Between a small motor and the first bearing of its worm there is a gap to fill. The piece in it centres the motor on the worm's axis and passes the worm's thrust to the motor's face, up to 160 N.

With the motor's face as zero:
- the motor's boss is 13 mm in diameter and 4.5 mm high;
- the housing's bore is 15.98 mm, from zero onward;
- the ball bearing, 16 mm outside, begins at 5 mm. Its outer ring's face spans 13.4 to 16 mm in diameter; everything inside that turns or is a thin shield.

The place is greased and closed. The piece must slide in by hand. We build 20 drives a year.

The ring has to be round, concentric and exactly 5 mm long, and little else. I turn it from 6061 aluminium bar in one clamping, which keeps bore and outside true to each other.

Outside it measures 15.95 mm, so it slides into the housing with 0.03 mm of play. The bore is 13.05 mm, 0.05 mm over the motor's boss. Together they let the motor sit at most a few hundredths off the axis. The wall is 1.45 mm.

At the bearing's end the bore opens to 13.8 mm over the last 0.5 mm, so the ring touches only the outer race and not the shield. With the outer edge chamfered by 0.4 mm, a face from 13.8 to 15.2 mm remains. The thrust gives 160 / 32 = 5 MPa on it. A chamfer at the motor's end helps the boss in.

The part in FreeCAD (millimetres):

```python
"""Pilot ring. Centres the motor in the bearings' bore, and backs the near bearing."""

import FreeCAD as App
import Part
from FreeCAD import Vector

CHAMFER = 0.4
MOTOR_BOSS_D = 13
BEARING_D = 16
WORM_START = 5
PILOT_PLAY, RACE_RELIEF_D, RACE_RELIEF_L = 0.05, 13.8, 0.5


def half_section(*points):
    """The outline (radius, z) of a turned piece."""
    corners = [Vector(r, 0, z) for r, z in points]
    return Part.Face(Part.makePolygon(corners + corners[:1]))


PILOT_OUTSIDE = [(BEARING_D / 2 - CHAMFER, WORM_START), ((BEARING_D - PILOT_PLAY) / 2, WORM_START - CHAMFER), ((BEARING_D - PILOT_PLAY) / 2, 0)]
PILOT_BORE = [(RACE_RELIEF_D / 2, WORM_START), ((MOTOR_BOSS_D + PILOT_PLAY) / 2, WORM_START - RACE_RELIEF_L), ((MOTOR_BOSS_D + PILOT_PLAY) / 2, CHAMFER),
              ((MOTOR_BOSS_D + PILOT_PLAY) / 2 + CHAMFER, 0)]
outside = PILOT_OUTSIDE
bore = PILOT_BORE

part = half_section(*outside, *bore[::-1]).revolve(Vector(0, 0, 0), Vector(0, 0, 1), 360)

result = part
Part.show(result)
```
